When an autoclave is under pressure, a vertical 8 mm bolt rises and blocks the lock arm. We need the piece that guides this bolt and carries the cylinder below it.

Take the bolt's axis as datum. The back of the 304 front plate is 25 mm in front of it, and that plate ends 24 mm to the right. The cylinder is 44 mm across with a 25 mm bore, and hangs on two M4 screws 17.5 mm to the left and right. From its top face to the underside of the arm there are 13 mm. A spring, 16 mm outside, pushes up against your part, and the bolt's collar stops on it. The air above the piston must escape as the bolt rises.

If the motor runs against the bolt, the arm pushes it sideways with 1.6 kN. 600 a year.

The part is a bracket of 12 mm plate, which fills the 13 mm under the arm and leaves 1 mm free. The bolt gets the longest possible guide: 1,600 / (8 x 12) = 17 MPa as mean bearing pressure. The arm pushes just above it, so the top edge sees more.

Stainless 304 welds directly to the front plate. The bolt is 304 too, so galling in the guide must be tested. The bracket is 48 mm wide, up to the plate's edge on the right, and reaches 24 mm behind the axis, which covers the cylinder. The rear corners are rounded to 8 mm.

The outline is laser-cut. The 8.2 mm bolt hole is reamed after welding, so weld distortion doesn't pinch the bolt. The two M4 holes are tapped right through.

A 3 mm vent sits 10.5 mm behind the axis. There it opens between the spring, which ends at 8 mm, and the cylinder wall at 12.5 mm.

The part in OpenSCAD (millimetres):

```openscad
// Bolt guide.

$fn = 96;

PLATE_T = 15;
BEAM_T = 12;
PIVOT = [152, 40];
BOLT_AT = [58, 0];
BOLT = PIVOT + BOLT_AT;
BOLT_D = 8;
GUIDE_W = 48;
GUIDE_TOP = 24;
CORNER_R = 8;
eps = 0.01;

CYLINDER_SCREWS = [for (dx = [-17.5, 17.5]) [dx, 0]];


// The guide seen from above, with its two rear corners (+Y) rounded.
module outline() {
    bottom = PLATE_T - BOLT[1];
    hull() {
        translate([-GUIDE_W / 2, bottom])
            square([GUIDE_W, GUIDE_TOP - CORNER_R - bottom]);
        for (side = [-1, 1])
            translate([side * (GUIDE_W / 2 - CORNER_R), GUIDE_TOP - CORNER_R])
                circle(r = CORNER_R);
    }
}


module holes(places, d, depth) {
    for (p = places)
        translate([p[0], p[1], -eps])
            cylinder(d = d, h = depth + 2 * eps);
}


difference() {
    linear_extrude(BEAM_T) outline();
    holes([[0, 0]], BOLT_D + 0.2, BEAM_T);
    holes(CYLINDER_SCREWS, 4, BEAM_T);
    holes([[0, 10.5]], 3, BEAM_T);  // vents the spring's room
}
```
